Five heavy leads rise side by side behind a truck's controller plate, close to a motor that turns with the steering. A plastic cleat holds them away from it; what is missing is the part that closes the cleat and grips them. Quantity: 300 a year.

With x measured from the truck's middle, the leads stand at x = 60 and 154 (12 mm sheaths) and at 88, 108 and 128 (10 mm). The cleat is 15 mm high. Its flat face runs from x = 42 to 165 and has half a groove for each lead. Two passages for M4 screws run through it at x = 78 and 139, at half its height.

The three thinner leads are twisted by every steering move and must not creep. The sheaths are rubber and must not be cut. The motor side has 25 mm of room. It gets warm there, and a loose metal part could short the battery.

Next to battery leads the part should not conduct, so it is acetal. That also has a smooth surface, kind to rubber.

It is a bar 119 long, 14.6 deep and 15 high, milled from sheet with the grooves in its outline. One cut makes all five, and no mould is needed. A laser's cut would taper by some tenths of a millimetre through 15 mm of acetal, which is a good part of the grooves' squeeze.

Each groove is cut by a circle a little under the sheath: 11.8 for the 12 mm leads, 9.8 for the 10 mm ones. Full half circles would squeeze each sheath by 0.2 mm. That is too little to hold every lead against twist: rubber sheaths commonly vary by 0.3 mm either way, and a thin one would lie loose. So the flat face stands back by 0.4 mm, which leaves the cap 14.6 deep, and the screws are tightened until it meets the cleat. The squeeze is then 0.6 mm, and still 0.3 on a sheath that is 0.3 thin. Sharp edges on the grooves could cut the rubber as it twists, so they are all rounded: by 1.5 mm along the mouths, where the squeezed rubber bulges, and by 1 mm at the ends. The mouths are part of the milled outline, and a rounding cutter does the ends from both sides. The cleat's half grooves need the same rounding, and its designer is asked for it. Behind the deepest groove 9 mm of material remain, so the bar stays straight between its screws.

The two screw holes are drilled across at x = 78 and 139, 4.8 wide for M4. They lie between grooves, with at least 1.5 mm of wall at the rounded mouths and 2.9 behind them. The screws pull on both sides of the three twisting leads. The outer corners are rounded to 3.

CAD program (FreeCAD, mm):

```python
"""Cleat cap."""

import FreeCAD as App
import Part
from FreeCAD import Vector

MAIN_D = 12
PHASE_D = 10
PLUS_X = 60
MINUS_X = 154
PHASE_X = 108
PHASE_PITCH = 20
CLEAT_Y = 196
CLEAT_T = 15
CLEAT_CAP = 15
CLEAT_ARM = 38
CLEAT_END = 165
LOOSE_M4 = 4.8
CAP_SHORT = 0.4  # the flat face stands this far off the cleat until the screws close the gap and squeeze the sheaths
MOUTH_R = 1.5
END_R = 1

PHASES = (-PHASE_PITCH, 0, PHASE_PITCH)
CLEAT_HOLES = (-50, 78, 139)


def cleat_grooves():
    """Half of each lies in the cleat and half in a cap; those by the plate are a little under the sheaths, which the cap squeezes."""
    grooves = [(MAIN_D - 0.2, x) for x in (PLUS_X, MINUS_X)]
    grooves += [(PHASE_D - 0.2, PHASE_X + u) for u in PHASES]
    return [Part.makeCylinder(d / 2, CLEAT_T + 2, Vector(x, CLEAT_Y, -1)) for d, x in grooves]


left = CLEAT_ARM + 8
right = CLEAT_END
y = CLEAT_Y
screws_at = CLEAT_HOLES[1:]


def upright_edges(shape, at_y):
    return [
        e for e in shape.Edges
        if e.BoundBox.ZLength > CLEAT_T / 2 and abs(e.CenterOfMass.y - at_y) < 0.01
    ]


part = Part.makeBox(right - left, CLEAT_CAP - CAP_SHORT, CLEAT_T, Vector(left, y + CAP_SHORT, 0))
part = part.makeFillet(3, upright_edges(part, y + CLEAT_CAP))
part = part.cut(cleat_grooves())

# the grooves' mouths, but not the bar's own corners
mouths = [e for e in upright_edges(part, y + CAP_SHORT) if left + 1 < e.CenterOfMass.x < right - 1]
part = part.makeFillet(MOUTH_R, mouths)

# the grooves' ends, and on along the flat face
ends = [e for e in part.Edges if isinstance(e.Curve, Part.Circle) and e.CenterOfMass.y < y + CLEAT_CAP / 2]
part = part.makeFillet(END_R, ends)

screws = [
    Part.makeCylinder(LOOSE_M4 / 2, CLEAT_CAP + 2, Vector(x, y - 1, CLEAT_T / 2), Vector(0, 1, 0))
    for x in screws_at
]
result = part.cut(screws)
Part.show(result)
```
